Two of these make the field of a small brushed motor, facing each other across a rotor core 24 mm in diameter and 30 long that turns at up to 4,500 rpm. Each lies against the inside of a steel housing of 33.98 mm bore, centred lengthwise on the core, and may be up to 35 mm long; at least 35° must stay free between the pair on each side for stops and a light spring that push on their edges. At stall a rotor tooth carries up to 360 ampere-turns, which must not weaken the field, and 200,000 pieces a year are needed for indoor use.

Ferrite suits this volume and does not rust. It is pressed, fired and ground, so the piece is a plain arc with flat ends and radial edges, with nothing that puts it in tension.

The inner radius is 12.4 mm, which leaves a 0.4 mm air gap to the core. The outer radius is 16.94 mm, 0.05 mm short of the housing for a film of adhesive. This makes the arc 4.54 mm thick. At stall the opposing field is about 360 A / 4.94 mm = 73 kA/m, well below what ordinary ferrite withstands.

An arc of 130° leaves 50° free on each side, more than the stops and spring need. The length of 33 mm overlaps the core by 1.5 mm at each end, so the core's ends still see full field when the rotor floats.

CAD program (CadQuery, mm):

```python
"""Magnet."""

import cadquery as cq

SHEET = 0.91  # wall of the steel housing
CAN_D = 35.8
CAN_BORE = CAN_D - 2 * SHEET
CORE_D = 24
AIR_GAP = 0.4
MAGNET_L = 33
MAGNET_ARC = 130
GLUE = 0.05
stock = 0

inner, outer = CORE_D / 2 + AIR_GAP - stock, CAN_BORE / 2 - GLUE + stock
magnet = (
    cq.Workplane("XZ")
    .moveTo(inner, 0)
    .rect(outer - inner, MAGNET_L, centered=False)
    .revolve(MAGNET_ARC, (0, 0, 0), (0, 1, 0))
    .rotate((0, 0, 0), (0, 0, 1), -MAGNET_ARC / 2)
)

result = magnet
```
